Five identical rails run across the welded frame of a benchtop machine: two at the front, three at the rear. That makes 1,000 a year.

Each fits between two corner posts 25 mm square and 550 mm apart, flush with their front and rear faces. On the lower rails, three floor bearers 25 mm wide and 35 mm high butt against the inner face, centred 37, 327 and 500 mm from the left post. They must finish level with the rail above and below.

Cover panels lap the rail's edges by 4.5 mm and need a flat there. Their 6 mm screw tabs are welded on, 3.5 to 9.5 mm behind the outer face.

The two lower rails carry the loaded machine, 93 kg at most, so 93 × 9.81 / 2 = 456 N each. Take it at mid-length. Indoors, dry.

A closed tube gives the panels flat faces and the bearers a full face to weld to. It is sawn from 25 × 35 mm steel tube, 550 mm long, with square ends that butt against the posts.

The 25 mm width matches the posts, and the 35 mm height matches the bearers. The corner radius of 2.5 mm leaves 2 mm of flat under the panel edges, and the tabs, which start 3.5 mm in, also land on a flat.

With a 2 mm wall the section modulus is about 2,040 mm³. The load at mid-span then gives 456 × 550 / 4 / 2,040 = 31 MPa, far below the steel's yield of 235 MPa, even with the ends taken as free to turn.

Welding seals both ends, so the heated air needs a way out. A 3 mm hole in the inner face vents it, out of sight. It sits at mid-height, where the bending stress is nil.

The model, in OpenSCAD:

```openscad
// Long rail.

$fn = 96;

WIDTH = 600;
POST = 25;
RAIL_H = 35;
TUBE_WALL = 2;
TUBE_R = 2.5;
OPEN_W = WIDTH - 2 * POST;
WELD_VENT_D = 3;

module rounded_rect(w, h, r) {
    offset(r = r)
        square([w - 2 * r, h - 2 * r], center = true);
}

// Rectangular tube along X, centred on the origin
module box_tube(w, h, length) {
    rotate([90, 0, 90])
        linear_extrude(height = length, center = true)
            difference() {
                rounded_rect(w, h, TUBE_R);
                rounded_rect(w - 2 * TUBE_WALL, h - 2 * TUBE_WALL, TUBE_R - TUBE_WALL);
            }
}

difference() {
    box_tube(POST, RAIL_H, OPEN_W);

    // Weld vent through the +Y wall
    rotate([-90, 0, 0])
        cylinder(d = WELD_VENT_D, h = POST);
}
```
